Background: a black acrylic fascia, 1300 mm wide and 6 mm thick, closes the control header of a wet bench and swings up on four torque hinges. The sheet is too thin to hold their screws, so its back needs reinforcing.
Requirements, in mm from the middle of the fascia's top edge:
- Hinge leaves, 60 wide and 3 thick, sit 15 behind the fascia's back, at x ±195 and ±585. They reach 34 below the top edge.
- Each leaf has two M5 × 16 screws, 36 apart and 22 below that edge. No screw may show in front.
- Each hinge holds 4 N m.
- The shut fascia lies against the front edges of two cheeks, whose inside faces are 1276 apart.
- Four 6 mm acrylic ribs at x ±235 and ±545 are cut to fit over the part and cemented to it.
- Dry indoor air, 40 pieces a year.

What carries the screws must be joined to an acrylic sheet without marking its face. I use the same acrylic, which can be cemented and grows with heat as the fascia does.

It is one batten, 1260 × 40 × 15 mm, routed from sheet. A single strip also stiffens the fascia's top edge over the 390 mm between hinges, which four separate pads would not. It ends 8 mm short of each cheek, so the fascia can shut.

At 15 mm it meets the leaves' seats. The screws reach 16 - 3 = 13 mm into it and stop 2 mm before the fascia. Its 40 mm height carries the leaves down to their lower ends with 6 mm to spare.

Eight holes are tapped M5 in the acrylic. A leaf pries about its lower end, 12 mm below the screws, so 4 N m pulls each of the two with 4000 / 12 / 2 = 167 N.

CAD program (FreeCAD, mm):

```python
"""Fascia batten. Cemented behind the fascia's top edge, to take the hinge screws.

y = 0 is that top edge. The hinge leaves sit on z = 0, and the fascia's back is at z = 15.
"""

import FreeCAD as App
import Part
from FreeCAD import Vector

T = 12  # thickness of the cheeks
XO = 650
XI = XO - T
FASCIA_SET_BACK, BATTEN = 8, (40, 15)  # the fascia begins so far under its hinge line
HINGE_X = (-585, -195, 195, 585)
HINGE_HOLES = (-18, 18)
HINGE_REACH = 30

BRACKET_SCREWS = [x + step for x in HINGE_X for step in HINGE_HOLES]

half = XI - 8
batten = Part.makeBox(2 * half, BATTEN[0], BATTEN[1], Vector(-half, -BATTEN[0], 0))
holes = [
    Part.makeCylinder(5 / 2, BATTEN[1] + 2, Vector(x, FASCIA_SET_BACK - HINGE_REACH, -1))
    for x in BRACKET_SCREWS
]

result = batten.cut(holes)
Part.show(result)
```
